A small gear shaft in the robot's wrist runs in two angular contact bearings, 35 × 55 × 10. Design the piece that holds them; it hangs from a flat gear wheel inside the tilting wrist housing.

Datum: the wheel's inner face, inward positive. The bearings sit from 9.5 to 19.5 and from −12.5 to −2.5, so one is beyond the wheel. The wheel has a 62 mm opening, which your part should centre, and six M3 clearance holes on 69. The housing offers a 76 mm bore that ends at a shoulder 20 mm in; don't touch that shoulder, because the wheel must clamp another bearing first.

The shaft's gear pushes sideways with 1.7 kN at 31 mm, beyond the inner bearing; a second gear pushes with 1.1 kN at −24 mm, in any direction. Grease all round, 1,500 wanted yearly.

The part is a stepped sleeve, turned from tube. Its body is 75.96 in diameter and 19.5 long, which slides into the housing and stops 0.5 mm short of the shoulder. A nose of 61.96 goes 12.5 mm through the wheel and centres it.

Each end has a bearing seat of 54.98, a light press for the 55 mm ring. The 49 bore between them leaves shoulders 3 mm high and keeps the rings 12 apart.

The first gear's force acts 16.5 mm outside the inner bearing's centre, and the centres are 22 apart. That bearing carries 1.7 × 38.5 / 22 = 3.0 kN, and at worst 1.1 × 16.5 / 22 = 0.8 kN more from the second gear. Together that is 6.9 MPa on its seat.

The nose wall is only 3.5 mm, and the six M3 threads sit in a 7 mm ledge with 2 mm of metal to each side. I therefore use 7075-T6, whose strength suits thin walls and small threads, and light weight helps this far out on the arm.

The part in OpenSCAD (millimetres):

```openscad
/*
Bearing carrier.

z = 0 is its inner end, 19.5 inside the wheel's inner face, and z runs outward, through the wheel: z is 19.5 less the brief's measure.
The sizes in _Y, MITRE_BEARINGS and CARRIER_END are places from the wrist's centre, which lies 63.5 inside that face.
*/

$fn = 192;
eps = 0.01;

SLIP = 0.04;
SHIM = 0.5;  // shims are picked in steps of 0.01 about this size

B71907_OUTSIDE = 55;
B71907_WIDTH = 10;
HOUSING = B71907_OUTSIDE - 0.02;  // the bore that an outer ring is pressed into, within N7

J5_ROLLER_WIDTH = 8;
J5_BEARING_Y = -55;
JOURNAL_Y = J5_BEARING_Y - J5_ROLLER_WIDTH;
PLUG_Y = -44;
PLUG_D = 76;
PLUG_NOSE = 62;
J5_WHEEL_Y = JOURNAL_Y - SHIM;
MITRE_BEARINGS = [-PLUG_Y, 66];
CARRIER_END = MITRE_BEARINGS[1] + B71907_WIDTH;

SHOULDER_D = 49;  // between the bearings
EDGE = 0.3;       // lead-in on each square outer corner

// carrier screws, M3
SCREWS = 6;
SCREW_PCD = 69;
SCREW_SIZE = 3;
SCREW_PITCH = 0.5;
SCREW_THREAD = 7.5;

// The half section of the carrier, with a lead-in on each square outer corner.
module section() {
    flange = (PLUG_D - SLIP) / 2;
    nose = (PLUG_NOSE - SLIP) / 2;
    seat = HOUSING / 2;
    shoulder = SHOULDER_D / 2;
    face = PLUG_Y - J5_WHEEL_Y;
    top = CARRIER_END + PLUG_Y;
    low = B71907_WIDTH;
    high = top - B71907_WIDTH;

    polygon([
        // outside
        [flange - EDGE, 0], [flange, EDGE],
        [flange, face - EDGE], [flange - EDGE, face],
        [nose, face],
        [nose, top - EDGE], [nose - EDGE, top],
        // inside
        [seat + EDGE, top], [seat, top - EDGE],
        [seat, high],
        [shoulder + EDGE, high], [shoulder, high - EDGE],
        [shoulder, low + EDGE], [shoulder + EDGE, low],
        [seat, low],
        [seat, EDGE], [seat + EDGE, 0]
    ]);
}

// A hole from its mouth at z = 0: thread at its major diameter, drilled depth and point.
module tapped(size, pitch, thread) {
    r = (size - pitch) / 2;
    depth = thread + 3 * pitch;
    rotate_extrude()
        polygon([
            [0, eps], [size / 2, eps],
            [size / 2, -thread], [r, -thread],
            [r, -depth], [0, -depth - r * tan(20)]
        ]);
}

difference() {
    rotate_extrude() section();

    for (k = [0 : SCREWS - 1])
        rotate([0, 0, k * 360 / SCREWS])
            translate([SCREW_PCD / 2, 0, PLUG_Y - J5_WHEEL_Y])
                tapped(SCREW_SIZE, SCREW_PITCH, SCREW_THREAD);
}
```
